Please design the tray of a rack battery case. It carries four 2.55 kg batteries and everything else, and rests on shelf angles along both sides.

Datum: middle of the underside at the case's rear face; x across, y forward, z up, mm.

- Case 445 wide. End panels cover y 0 to 1.5 and 344.8 to 346; lid underside z 85.8.
- Panel screws M4: x ±214.5, z 14.5 and 72.5, both ends.
- Side screws M4: y 259 and 295, z 14 and 59.
- Lid screws M3: x ±214.5, y 264.3.
- Rear panel's floor fixings M4: x ±130, y 17.
- Batteries, 151 x 94 lying: centres x ±114.5, y 133 and 267, on 3 mm pads, undersides z 8.2.
- Steel stops that must never come loose have 4.5 locating holes: x ±46.75 and ±182.25 at y 133 and 267; x ±75 and ±175 at y 200.
- Cable ties: x -28 at y 67 and 129; x -11 and 12 at y 129 and 271.

Shock 10 g, 250 N per battery. Indoors. 2,000 a year.

The tray has to carry about 10 kg of batteries on a floor held only along its sides, and give threads to everything round it. I use 1.2 mm DC01 steel, turret punched and folded, which needs no dedicated press tool.

Four ribs, 4 mm high with a flat top 16 mm wide, run across the floor, two under each row. They stiffen it, and with the 3 mm pads they bring the batteries to z = 1.2 + 4 + 3 = 8.2.

The walls turn in by 16.5 mm at the top and at both ends, which gives the lid and the panels a seat and room for clinch nuts. The floor's front edge turns up 10 mm.

Pegs 4 mm across and 0.7 high locate the stops for welding. Small bridges sheared from the floor take the cable ties. All these forms rise inwards, so the underside slides flat on the shelf angles. Two flush studs hold the rear panel's foot. Powder coating follows the welding, with threads masked.

The part in FreeCAD (millimetres):

```python
"""Tray."""

import math

import FreeCAD as App
import Part
from FreeCAD import Vector

WIDTH, DEPTH, HEIGHT = 445, 346, 87
T = 1.2
MEDIUM = 1.5
R = 1.2
MID = HEIGHT / 2
WALL_H = HEIGHT - T  # the lid and the panels' top flanges lie on the walls
FLANGE = 16.5  # top and end flanges of the walls
TRAY_NEAR, TRAY_FAR = MEDIUM, DEPTH - T  # between the panels
SILL = 10  # far flange of the floor
CORNER_GAP = 2  # between an end flange and its neighbours
M3_NUT_HOLE, M4_NUT_HOLE = 4.2, 5.4  # for clinch nuts, which outlast their screws with 0.7 to 0.8 d of thread
STUD_D = 4
SCREW_X, SCREW_DZ = WIDTH / 2 - 8, 29  # corner screws
TOE_STUD = (130, 17)
REAR_RIM, FRONT_RIM = 10, 27  # top flanges of the panels
SEAM = 0.7
LID_L = DEPTH - REAR_RIM - FRONT_RIM - 2 * SEAM
LID_Y = REAR_RIM + SEAM + LID_L / 2  # where it lies when closed
LID_SCREW_Y = LID_L / 2 - 54
BATTERY_L = 151
BATTERY_H = 94
CHANNEL, ROW_GAP, ROWS_Y = 78, 40, 200
PLAY = 0.75  # on each side: a battery drops freely into its pocket, also when it is 1 mm over size
RIB_L, RIB_W, RIB_H, RIB_R, RIB_PITCH = 384, 16, 4, 4, 72  # stiffen the floor and carry the batteries
WING_FOOT_Y = PLAY + BATTERY_H / 2
PEG_D = 4
PEG_H = 0.7
PEG_OUT = 10
SPACER_X = 125
SPACER_L = 80
BRIDGE_L, BRIDGE_W, BRIDGE_H = 22, 4, RIB_H  # for cable ties
HARNESS_X, STRING_FUSE_X, LAMP_FUSE_X, TIES_DY, BREAKER_TIE_Y = -28, -11, 12, 71, 67
BATTERY_X = (CHANNEL + BATTERY_L) / 2
BASE_DY = ROW_GAP / 2 + BATTERY_H
FENCE_DY, FENCE_IN = BASE_DY + PLAY, BATTERY_L + 2 * PLAY
WING_PEG_X, SPACER_PEG_X = FENCE_IN / 2 + MEDIUM - PEG_OUT, SPACER_L / 2 + PEG_OUT
EAR_SCREWS_Y, EAR_SCREWS_Z = (51, 87), (-29.5, 15.5)  # from the front face, from half height
SIDES = (-1, 1)
CORNER_SCREWS = [(i * SCREW_X, MID + k * SCREW_DZ) for i in SIDES for k in SIDES]
ROW_MIDDLES = [ROWS_Y + j * (BASE_DY - BATTERY_H / 2) for j in SIDES]
RIBS_Y = [y + j * RIB_PITCH / 2 for y in ROW_MIDDLES for j in SIDES]
PEGS = [(i * BATTERY_X + k * WING_PEG_X, ROWS_Y + j * (FENCE_DY - WING_FOOT_Y)) for j in SIDES for i in SIDES for k in SIDES] + [
    (i * SPACER_X + k * SPACER_PEG_X, ROWS_Y) for i in SIDES for k in SIDES]
BRIDGES = [(HARNESS_X, BREAKER_TIE_Y), (HARNESS_X, ROWS_Y - TIES_DY)] + [(x, ROWS_Y + j * TIES_DY) for x in (STRING_FUSE_X, LAMP_FUSE_X) for j in SIDES]
TOE_STUDS = [(i * TOE_STUD[0], TOE_STUD[1]) for i in SIDES]
EAR_NUTS = [(DEPTH - y, MID + z) for y in EAR_SCREWS_Y for z in EAR_SCREWS_Z]
LID_NUTS = [(i * SCREW_X, LID_Y + LID_SCREW_Y) for i in SIDES]

inner, bend = WIDTH / 2 - FLANGE, R + T
tray_l, tray_y = TRAY_FAR - TRAY_NEAR, (TRAY_NEAR + TRAY_FAR) / 2


def rounded(length, width, height, radius):
    """Block on the origin with rounded upright edges."""
    block = Part.makeBox(length, width, height, Vector(-length / 2, -width / 2, 0))
    return block.makeFillet(radius, [e for e in block.Edges if e.BoundBox.ZLength > height / 2])


def folded(width, height, length):
    """Tube of sheet around the origin, bent at each corner."""
    outside = rounded(width, height, length, bend)
    inside = rounded(width - 2 * T, height - 2 * T, length, R)
    return outside.cut(inside).translated(Vector(0, 0, -length / 2))


def bridge(x, y, level, width):
    near = x - width / 2
    profile = Part.makePolygon([
        Vector(near, y - BRIDGE_L / 2, level),
        Vector(near, y + BRIDGE_L / 2, level),
        Vector(near, y + BRIDGE_L / 2 - BRIDGE_H, level + BRIDGE_H),
        Vector(near, y - BRIDGE_L / 2 + BRIDGE_H, level + BRIDGE_H),
        Vector(near, y - BRIDGE_L / 2, level),
    ])
    return Part.Face(profile).extrude(Vector(width, 0, 0))


# floor and walls with their top flanges
middle = Vector(0, tray_y, WALL_H / 2)
tray = folded(WIDTH, WALL_H, tray_l - 2 * bend).rotated(Vector(0, 0, 0), Vector(1, 0, 0), 90).translated(middle)

# end flanges of the walls
ends = folded(WIDTH, tray_l, WALL_H - 2 * (bend + CORNER_GAP)).translated(middle)

# opening between the flanges
opening = Part.makeBox(2 * inner, DEPTH, WALL_H, Vector(-inner, tray_y - DEPTH / 2, T))
tray = tray.fuse(ends).cut(opening)

# sill
sill_x = inner - CORNER_GAP
bend_y = TRAY_FAR - bend
diagonal = math.sqrt(0.5)
a = Vector(-sill_x, DEPTH / 2, 0)
b = Vector(-sill_x, bend_y, 0)
b_c = Vector(-sill_x, bend_y + bend * diagonal, bend - bend * diagonal)
c = Vector(-sill_x, TRAY_FAR, bend)
d = Vector(-sill_x, TRAY_FAR, SILL)
e = Vector(-sill_x, TRAY_FAR - T, SILL)
f = Vector(-sill_x, TRAY_FAR - T, bend)
f_g = Vector(-sill_x, bend_y + R * diagonal, bend - R * diagonal)
g = Vector(-sill_x, bend_y, T)
h = Vector(-sill_x, DEPTH / 2, T)
profile = Part.Wire([
    Part.makeLine(a, b),
    Part.Arc(b, b_c, c).toShape(),
    Part.makeLine(c, d),
    Part.makeLine(d, e),
    Part.makeLine(e, f),
    Part.Arc(f, f_g, g).toShape(),
    Part.makeLine(g, h),
    Part.makeLine(h, a),
])
sill = Part.Face(profile).extrude(Vector(2 * sill_x, 0, 0))
tray = tray.fuse(sill)

# bridges, sheared along both sides
for x, y in BRIDGES:
    tray = tray.fuse(bridge(x, y, T, BRIDGE_W)).cut(bridge(x, y, 0, BRIDGE_W + 0.1))

# ribs and pegs: upper face, then underside
foot = T / 2  # upright edge below the slopes of a rib, sunk in the sheet or clear below it
rib = rounded(RIB_L + 2 * RIB_H, RIB_W + 2 * RIB_H, RIB_H + foot, RIB_R + RIB_H).translated(Vector(0, 0, -foot))
rib = rib.makeChamfer(RIB_H, [edge for edge in rib.Edges if edge.CenterOfMass.z > RIB_H / 2])
ribs = [rib.translated(Vector(0, y, 0)) for y in RIBS_Y]
pegs = [Part.makeCylinder(PEG_D / 2, PEG_H, Vector(x, y, 0)) for x, y in PEGS]
embossing = ribs + pegs
tray = tray.fuse([shape.translated(Vector(0, 0, T)) for shape in embossing]).cut(embossing)

# holes for the toe studs and the clinch nuts
toe_holes = [Part.makeCylinder(STUD_D / 2, T, Vector(x, y, 0)) for x, y in TOE_STUDS]
corner_holes = [Part.makeCylinder(M4_NUT_HOLE / 2, DEPTH, Vector(x, 0, z), Vector(0, 1, 0)) for x, z in CORNER_SCREWS]
ear_holes = [Part.makeCylinder(M4_NUT_HOLE / 2, WIDTH, Vector(-WIDTH / 2, y, z), Vector(1, 0, 0)) for y, z in EAR_NUTS]
lid_holes = [Part.makeCylinder(M3_NUT_HOLE / 2, T, Vector(x, y, WALL_H - T)) for x, y in LID_NUTS]
tray = tray.cut(toe_holes + corner_holes + ear_holes + lid_holes)

result = tray.removeSplitter()
Part.show(result)
```
